When a handset is hung up, its face must work a switch deep inside the intercom, through a lever made 50,000 times a year. With the hinge axis as datum, the hung face lies 17 mm outward and is reached through a slot 4.4 mm wide, from 14 to 32.5 mm below the axis; the switch's plunger must then be held 3 mm inward of the axis, 24 mm below it. A spring of 4.8 mm bore pushes outward with 0.5 N, 10 mm below the axis and 3 mm inward, and a fixed rib above the axis, 4.2 mm inward, is there to limit the swing. Two snap bearings for 2.6 mm pins taper from 2.2 mm thick at the foot to 1.7 mm at the axis, where their inner faces stand 10.5 mm apart, and the nose should come out 3 mm or more when the handset is lifted.

Switch, spring and stop all lie inward of the axis, so the lever's underside is one straight edge 3 mm from it. From there a nose rises 20 mm to the handset's face, 26.5 to 31.5 mm below the axis, with rounded corners to slide on.

A tail reaches 9 mm the other way and meets the rib after 8 degrees. The nose has then come out 29 x sin 8 = 4 mm. A small spigot keeps the spring in place.

I choose acetal because it slides well in plastic bearings without grease, and is tough enough for its pins to be snapped in. The blade is flat and 3 mm thick, which leaves 0.7 mm on each side in the slot. A 10 mm long hub sits between the bearings with about 0.2 mm of play at each end, and keeps the blade centred to within that. The pins are moulded on and point along the mould's opening, so a simple two-plate mould makes lever and axle in one piece.

The model, in CadQuery:

```python
"""Hook lever.

The origin is on the hinge axis, with X up the wall, Y outward and Z along the axis.
FACE_Z, POCKET_Z and PIVOT_Z are heights over the back of the intercom's case.
"""

from math import hypot, radians, tan
import cadquery as cq

RIB_DRAFT = 0.6
FACE_Z = 63
EAR_DEPTH = 21
POCKET_Z = FACE_Z - EAR_DEPTH
PIVOT_Z = 25
PIVOT_D = 2.6
HUB_D = 4
HUB_L = 10
FORK_T = 2.2
LEVER_T = 3
SPRING_ARM = 10
NOSE_ARMS = (15, 31.5)
TAIL_ARM = 9


def turned(*outline):
    """An outline of (radius, z), revolved about Z."""
    return cq.Workplane("XZ").polyline(outline).close().revolve(360, (0, 0, 0), (0, 1, 0))


nose, far = POCKET_Z - PIVOT_Z, NOSE_ARMS[1]
slope = LEVER_T / hypot(5 - far, nose)
blade = (
    cq.Workplane("XY")
    .moveTo(-far, -LEVER_T)
    .lineTo(TAIL_ARM, -LEVER_T)
    .lineTo(TAIL_ARM, 0)
    .lineTo(LEVER_T, 0)
    .threePointArc((0, LEVER_T), ((5 - far) * slope, nose * slope))
    .lineTo(5 - far, nose)
    .lineTo(-far, nose)
    .close()
    .extrude(LEVER_T / 2, both=True)
    .edges("|Z")
    .edges(">Y")
    .fillet(2)
)

# spigot in the spring
spigot = (
    cq.Workplane("XY")
    .center(-SPRING_ARM, -LEVER_T)
    .rect(LEVER_T, 5)
    .extrude(LEVER_T / 2, both=True)
    .edges("|Z")
    .fillet(1)
)

hub_end = HUB_D / 2 - (HUB_L / 2 - LEVER_T / 2) * tan(radians(RIB_DRAFT))
pivot_end = HUB_L / 2 + FORK_T + 0.4
post = turned(
    (0, LEVER_T / 2),
    (HUB_D / 2, LEVER_T / 2),
    (hub_end, HUB_L / 2),
    (PIVOT_D / 2, HUB_L / 2),
    (PIVOT_D / 2, pivot_end),
    (0, pivot_end),
)

result = blade.union(spigot).union(post).union(post.mirror("XY"))
```
